- Makes a foam-free space for the aileron servo inside a drone's right wing, and carries the servo's cover.
- Datum: the middle of the servo opening, which is 885 mm out from the wing root and 69 mm aft of the main spar; x outward, y aft.
- Lower skin: 0.8 mm thick, with an opening of 68 x 60 mm. The skins' inner faces are about 25 mm apart.
- Cover: 67.4 x 59.4 mm and 1.2 mm thick, flush with the skin, held by four 2.2 mm tapping screws at x = ±29.5, y = ±20. It carries the servo, whose arm comes out through an open slot of 12 x 27 mm. Rain can enter there, so the servo itself is sealed to IP67.
- The servo with bracket and arm needs about 45 x 48 mm.
- Cable tubes enter: 9 mm from the root side, 5 mm toward the tip.
- Foam rises round the piece during assembly.
- Servo at its peak: 56 N in the pushrod, through the cover's screws.
- 60 a year.

Foam must stay out, and the cover must come off many times. A plain doubler round the opening would do the second job only, so the piece is a full well that reaches from skin to skin.

The well is 50 x 52 mm inside with 1.2 mm walls, and its upper edge is cut to the curve of the upper skin for bonding. At the bottom a flange of 80 x 72 mm laps the lower skin by 6 mm all round, which spreads the servo's 56 N into the sheet. Inside the opening the flange is cut back to a ledge 1.2 mm deep and 1.3 mm thick, so the cover lies flush.

Four 6.5 mm bosses take the screws in blind 1.7 mm holes, closed at the top against foam. The tubes enter through bores 0.3 mm over size, and are glued in all round before the foam is poured, or it would creep in through the gap.

Both ends follow curved skins and the bores run at a slant, so I print it in PA12 powder, which also holds tapping screws well.

The part in build123d (millimetres):

```python
"""Right wing servo frame, built where it stands in the wing: x from the wing root, y from the main spar, z from the chord plane.
The middle of the servo opening, the brief's datum, is at x = 885, y = 69."""

import functools
import math
from typing import NamedTuple
from build123d import *

CUT, KEEP = Mode.SUBTRACT, Mode.INTERSECT
UP, DOWN = 1, -1
BOND = 0.12  # glue line
SLIP = 0.3  # play in a printed bore


class Panel(NamedTuple):
    """A wing or tail panel: x runs out from its root face, y aft, z up from its chord plane."""
    span: float  # of the skins
    root: tuple  # leading and trailing edge
    end: tuple
    thick: float
    camber: float
    flap: tuple  # station where the control surface starts, its length and its chord
    throw: float
    link: float  # the linkage's place along the hinge
    servo_z: float
    spar: tuple  # y and z of the main tube
    rear: tuple  # y and z of the rear tube or pin
    plug: tuple  # y and z of the root connector
    tip: tuple  # station, rise, roll, leading edge and chord


WING = Panel(1456, (-88, 230), (-33, 143), 0.13, 0.04, (668, 660, 50), 20, 235, 7, (0, 7), (132, 5), (65, 11),
             ((1456, 0, 0, -33, 176), (1476, 0.5, 3, -29, 172), (1495, 3, 12, -19, 163), (1512, 8, 24, 2, 143),
              (1527, 16, 34, 37, 110), (1540, 26, 42, 82, 68), (1549, 35, 46, 126, 28)))
TAIL = Panel(356, (0, 194), (33, 164), 0.11, 0, (22, 324, 35), 25, 125, 0, (45, 0), (124, 0), (98, 0),
             ((356, 0, 0, 33, 131), (373, 0, 0, 41, 121.5), (389, 0, 0, 58, 103), (403, 0, 0, 82, 78),
              (414, 0, 0, 110, 49), (422, 0, 0, 136, 22.5)))
SKIN = 0.8
EDGE, STRAIGHT = 1.3, 0.7  # half thickness of the trailing edge; the section runs straight from this share of the chord
ROOT_X = 139
ROOT_RIB = 6
FLAP_BEVEL = 30
SERVO_ARM, PUSHROD, HORN_EYE = 18, 56, (-4, -10)
SERVO_WELL, SERVO_HOLE, SERVO_LAP, COVER_T, COVER_SCREWS = (50, 52), (68, 60), 6, 1.2, (29.5, 20)  # each servo comes out on its cover
BOOM_X = 535
SADDLE = (-88, 268)
BOOM_WIRE = sum(SADDLE) / 2
sin, cos, tan = (lambda a, f=f: f(math.radians(a)) for f in (math.sin, math.cos, math.tan))


def rod(d, a, b):
    way = Vector(b) - Vector(a)
    return Solid.make_cylinder(d / 2, way.length, Plane(origin=a, z_dir=way))


def column(width, length, radius, z0, z1, at=(0, 0)):
    with BuildPart() as part:
        with BuildSketch(Plane.XY.offset(z0)), Locations(at):
            RectangleRounded(width, length, radius)
        extrude(amount=z1 - z0)
    return part.part


def frame(origin, z, x=None):
    return Location(Plane(origin=origin, z_dir=z, x_dir=x))


def at(place, x=0, y=0, z=0):
    return (place * Pos(x, y, z)).position


def way(place, x=0, y=0, z=0):
    return at(place, x, y, z) - at(place)


def edges_at(panel, s):
    return [a + (b - a) * s / panel.span for a, b in zip(panel.root, panel.end)]


def ordinate(panel, u, side):
    """After a NACA four-digit section, as a share of the chord."""
    v = 1.06 * u
    half = 5 * panel.thick * (0.2969 * math.sqrt(v) - 0.126 * v - 0.3516 * v ** 2 + 0.2843 * v ** 3 - 0.1015 * v ** 4)
    return half + side * panel.camber * (1 - ((v - 0.4) / (0.4 if v < 0.4 else 0.6)) ** 2)


def aft_slope(panel, side):
    return ordinate(panel, STRAIGHT, side) / (1 - STRAIGHT)


def foil(panel, lead, chord, side, inset=0.0):
    """One side of a section as (y, z): the curve from the leading edge, and last the trailing edge."""
    curve = lambda u: Vector(u * chord, chord * ordinate(panel, u, side) + EDGE * (1 - (1 - u / STRAIGHT) ** 2))
    points = [Vector(inset, 0)]
    for k in range(1, 15):
        u = STRAIGHT * (k / 14) ** 2
        along = (curve(u * 1.001) - curve(u * 0.999)).normalized()
        points.append(curve(u) + Vector(along.Y, -along.X) * inset)
    slope = aft_slope(panel, side)
    low = EDGE - inset * math.hypot(1, slope)
    back = max(max(inset, -BOND) + 0.1, (0.3 - low) / slope)
    points.append(Vector(chord - back, low + slope * back))
    return [(lead + p.X, side * p.Y) for p in points]


def foil_at(panel, s, side, inset=0.0):
    lead, trail = edges_at(panel, s)
    return [Vector(s, y, z) for y, z in foil(panel, lead, trail - lead, side, inset)]


def foil_edges(points):
    return [Edge.make_spline(points[:-1], parameters=list(range(len(points) - 1))), Edge.make_line(*points[-2:])]


def closed(upper, lower):
    return Wire([*foil_edges(upper), Edge.make_line(upper[-1], lower[-1]), *foil_edges(lower)])


def foil_wire(panel, s, inset=0.0):
    return closed(foil_at(panel, s, UP, inset), foil_at(panel, s, DOWN, inset))


def underside(panel, s, y):
    """Height of the lower skin's outside, ahead of the straight part."""
    lead, trail = edges_at(panel, s)
    u = (y - lead) / (trail - lead)
    return -(trail - lead) * ordinate(panel, u, DOWN) - EDGE * (1 - (1 - u / STRAIGHT) ** 2)


def panel_body(panel, s0, s1, inset=0.0):
    return Solid.make_loft([foil_wire(panel, s, inset) for s in (s0, s1)], True)


def hinge_frame(panel):
    """x runs along the control surface's nose from its inner end, in the chord plane."""
    sweep = math.degrees(math.atan2(panel.end[1] - panel.root[1], panel.span))
    start, _, chord = panel.flap
    return Pos(start, edges_at(panel, start)[1] - chord / cos(sweep), 0) * Rot(0, 0, sweep)


def flap_slope(panel, side):
    return aft_slope(panel, side) / way(hinge_frame(panel), x=1).X


def flap_face(panel, side, y):
    return side * (EDGE + flap_slope(panel, side) * (panel.flap[2] - y))


def flap_heel(panel):
    """Where the bevel of the control surface's nose meets its underside."""
    return (flap_face(panel, UP, 0) - flap_face(panel, DOWN, 0)) / (1 / tan(FLAP_BEVEL) + flap_slope(panel, DOWN))


BOOM_S = BOOM_X - ROOT_X


def horn_frame(panel):
    y = flap_heel(panel) + 1
    return hinge_frame(panel) * Pos(panel.link, y, flap_face(panel, DOWN, y)) * Rot(math.degrees(math.atan(flap_slope(panel, DOWN))), 0, 0)


def linkage(panel):
    """Servo output, its arm's pin, the horn's pin and the pushrod, each with x along the hinge."""
    hinge = hinge_frame(panel)
    eye = at(hinge.inverse() * horn_frame(panel), 0, *HORN_EYE)
    rise = math.degrees(math.asin((eye.Z - panel.servo_z + SERVO_ARM) / PUSHROD))
    servo = hinge * Pos(panel.link, eye.Y - PUSHROD * cos(rise), panel.servo_z)
    pin = servo * Pos(0, 0, -SERVO_ARM)
    return servo, pin, hinge * Pos(eye), pin * Pos(3.1, 0, 0) * Rot(rise, 0, 0)


def servo_hatch(panel):
    centre = at(linkage(panel)[0], -14, -7)
    return round(centre.X), round(centre.Y)


def cover_seats(panel):
    """Under the heads of the cover's screws."""
    s, y = servo_hatch(panel)
    places = [(s + sx * COVER_SCREWS[0], y + sy * COVER_SCREWS[1]) for sx in (1, -1) for sy in (1, -1)]
    return [(*place, round(underside(panel, *place) - 0.4, 1)) for place in places]


class Duct(NamedTuple):
    """A tube that keeps a lead's way open through the foam."""
    d: float
    start: tuple
    end: tuple


SERVO_DUCT = Duct(9, (BOOM_S + 8, BOOM_WIRE, 13), (861, 68.2, 11.5))
LAMP_DUCT = Duct(5, (909, 64.7, 14), (WING.span - 4, 36.2, 7))
TAIL_DUCT = Duct(7, (ROOT_RIB + 2.3, TAIL.plug[0], 0), (104, 91.3, 0))
DUCTS = {WING: (SERVO_DUCT, LAMP_DUCT), TAIL: (TAIL_DUCT,)}


def duct_frame(duct):
    return frame(duct.start, Vector(duct.end) - Vector(duct.start))


def duct_room(duct, play):
    return duct_frame(duct) * rod(duct.d + play, (0, 0, -1), (0, 0, math.dist(duct.start, duct.end) + 1))


def lower_layer(panel, size, radius, outer, inner):
    """What lies between two depths in the lower skin, round the servo's opening."""
    s, y = servo_hatch(panel)
    with BuildPart() as part:
        add(column(*size, radius, -30, 2, (s, y)))
        add(panel_body(panel, s - 45, s + 45, outer), mode=KEEP)
        add(panel_body(panel, s - 46, s + 46, inner), mode=CUT)
    return part.part


def servo_frame_parts(panel, outer, grown):
    """The flange that laps the skin, the well's wall and the bosses of the screws."""
    (s, y), more = servo_hatch(panel), lambda size, side: [value + 2 * (side + grown) for value in size]
    posts = [column(*more(SERVO_WELL, 1.2), 5, -30, 40, (s, y)), *(rod(6.5 + 2 * grown, (px, py, -30), (px, py, pz + 8.5 + grown)) for px, py, pz in cover_seats(panel))]
    return [lower_layer(panel, more(SERVO_HOLE, SERVO_LAP), 8, outer, COVER_T + 1.3 + grown), *posts]


@functools.cache
def servo_frame(panel):
    """A closed well between the two skins, with a ledge for the cover.."""
    s, y = servo_hatch(panel)
    with BuildPart() as part:
        add(servo_frame_parts(panel, 0, 0))
        add(panel_body(panel, s - 47, s + 47, SKIN + BOND), mode=KEEP)
        add([column(*SERVO_WELL, 4, -31, 41, (s, y)), lower_layer(panel, SERVO_HOLE, 5, 0, COVER_T)], mode=CUT)
        add([*(duct_room(duct, SLIP) for duct in DUCTS[panel]), *(rod(1.7, (px, py, -30), (px, py, pz + 7.5)) for px, py, pz in cover_seats(panel))], mode=CUT)
    return part.part


result = servo_frame(WING)
```
